An operator lifts this part by hand to open a sampling valve. Distances count from the stem's axis, heights from a bronze rim on the valve's cap, 30 mm across. The stem has flats 8 mm apart, is 11.9 mm wide and ends at +16.8, with a 6 mm cross pin at +10.3.

After 1.3 mm of play the pin must rise 3 mm against 600 to 820 N. The hand gives at most 200 N, and nothing may reach beyond 90 mm or above +60. At rest the part lies on a side arm at −7, between 54.5 and 68 mm out. The arm has a slot 5 mm wide, open from −7 to −42.5 and inward to 38.5 mm, and a hole for a 6 mm padlock, 7 mm wide and 18 mm high, centred 61.25 mm out at −19. The stem must never turn. Corrosive drips occur; 1,000 are made a year.

Leverage has to come from a short heel, since nothing may reach beyond 90 mm. The tail ends 69 mm out, and the lug below it swings out to about 80 mm. The heel is a cam of 6 mm radius that touches 9.5 mm from the axis when the plug starts to move and 7.5 mm at full lift. That gives 8.4 to about 10 at the tail's end, so 820 N needs some 82 N there before friction. A finger inside the side arm has less leverage.

The curved shape suits investment casting in 304 stainless; only the heel and the pin slot are finished. A pocket 23.5 by 8.4 mm takes the stem's flats and leaves room to swing 27.7°.

A lug 4 mm thick runs in the arm's slot. Its hooked end is still 5 mm deep at full lift, so neither lever nor stem can turn. A 7 mm hole in it takes the padlock.

The crank between head and tail is about 15 by 10 mm. With 200 N at the end it carries 6 × 200 × 47 / (15 × 10²) = 38 MPa.

The part in CadQuery (millimetres):

```python
"""Lever at rest. The stem's axis is x = y = 0 and the tail points to -x; z = 0 is the heel's flat, 1.3 above the bronze rim."""

import cadquery as cq

STOCK = 1
FIT = 0.1
BLOCK = 84
BLOCK_H = 64
COVER_GAP = 2
YOKE_H = 77.5
YOKE_T = 14
ARM_X = -68
ARM_L = 13.5
ARM_H = 99
OBLONG_W = 7
COVER_Z = BLOCK_H / 2 + COVER_GAP
LOCK_X = ARM_X + ARM_L / 2
CAP_Z = 140
LASH = 1.3  # under the heel, set with the cap, so that the lever cannot hold a cold or bedded plug off its seat
LEVER_Z = CAP_Z + LASH
LEVER_W, HEAD_H, HEEL_X, TOE_X = 19, 20.5, 13.5, -15.5
FULCRUM_X, HEEL_R = 10, 6  # the heel is a shallow cam that starts here
TAIL_W, TAIL_X, TAIL_Z, CRANK_X, CROWN_X = 10, -69, (COVER_Z + ARM_H - LEVER_Z, 4), -38, -22
PIN_D = 6
PIN_H = 9
SLOT_W = 6.8
SLOT_TRAVEL = 4
SLOT_Z = PIN_H + (SLOT_W - PIN_D - FIT) / 2
POCKET_L, POCKET_W, POCKET_R = 23.5, 8.4, 2
LUG_T, LUG_L, LUG_HOLE_Z, LUG_TIP_X, LUG_TIP_H = 4, 11.5, -15, -43, 5
LUG_END = COVER_Z + YOKE_H - YOKE_T + 0.5 - LEVER_Z


def outline(points):
    """A sketch through (u, v) corners; (u, v, radius) is a rounded corner."""
    corners = [p[:2] for p in points]
    face = cq.Sketch().polygon([*corners, corners[0]])
    for u, v, radius in (p for p in points if len(p) == 3):
        face = face.reset().vertices(cq.selectors.NearestToPointSelector((u, v, 0))).fillet(radius)
    return face.reset()


def plate(sketch, width):
    """A side view (x, z) extruded to a width centred on the XZ plane."""
    return cq.Workplane("XZ", origin=(0, width / 2, 0)).placeSketch(sketch).extrude(width)


def stem_pocket():
    return cq.Workplane("XY").box(POCKET_L, POCKET_W, 2 * HEAD_H).edges("|Z").fillet(POCKET_R)


def lock_lug():  # takes the padlock; its hooked end stays 5 deep in the fork at full lift, so that lever and stem cannot swivel
    top, outer, inner = TAIL_Z[0] + 1, LOCK_X - LUG_L / 2, LOCK_X + LUG_L / 2
    lug = plate(outline([(outer, top), (outer, LUG_END, LUG_L), (LUG_TIP_X, LUG_END, 2), (LUG_TIP_X, LUG_END + LUG_TIP_H, 2),
                         (inner, LUG_END + LUG_TIP_H + 4, 4), (inner, top)]), LUG_T)
    hole = cq.Workplane("XZ", origin=(LOCK_X, LUG_T, LUG_HOLE_Z)).circle(OBLONG_W / 2).extrude(2 * LUG_T)
    return lug.cut(hole)


def lever_casting():
    low, high = TAIL_Z
    side = [(BLOCK, LEVER_W / 2), (TOE_X + 5, LEVER_W / 2, 30), (CRANK_X, TAIL_W / 2, 60), (-BLOCK, TAIL_W / 2)]
    plan = outline([*side, *[(x, -y, *r) for x, y, *r in side[::-1]]])
    lever = plate(outline([(HEEL_X, -STOCK, 1.5), (HEEL_X, HEAD_H, 3), (CROWN_X, HEAD_H, 14), (CRANK_X - 1, high, 30), (TAIL_X + 2, high, 3), (TAIL_X, low, 2),
                           (CRANK_X, low, 25), (TOE_X, 12, 2), (TOE_X, -STOCK, 1.5)]), LEVER_W)
    lever = lever.intersect(cq.Workplane("XY", origin=(0, 0, -2 * HEAD_H)).placeSketch(plan).extrude(4 * HEAD_H))
    # the rims of both cheeks
    lever = lever.faces().filter(lambda f: abs(f.normalAt().y) < 0.9).edges("not |Y").fillet(1.2)
    # the root of the lug, under the tail
    root = cq.selectors.BoxSelector((LOCK_X - LUG_L / 2 - 0.3, -LUG_T / 2 - 0.3, low - 0.3),
                                    (LOCK_X + LUG_L / 2 + 0.3, LUG_T / 2 + 0.3, low + 0.3), boundingbox=True)
    lever = lever.union(lock_lug()).edges(root).fillet(0.3)
    return lever.cut(stem_pocket())


cam = FULCRUM_X + HEEL_R
heel = plate(outline([(TOE_X - 1, 0), (cam, 0, HEEL_R), (cam, HEAD_H), (cam + 1, HEAD_H), (cam + 1, -2), (TOE_X - 1, -2)]), 2 * LEVER_W)
slot = (
    cq.Workplane("XZ", origin=(-SLOT_TRAVEL / 2, LEVER_W, SLOT_Z))
    .slot2D(SLOT_TRAVEL + SLOT_W, SLOT_W)
    .extrude(2 * LEVER_W)
)

result = lever_casting().cut(heel).cut(slot)
```
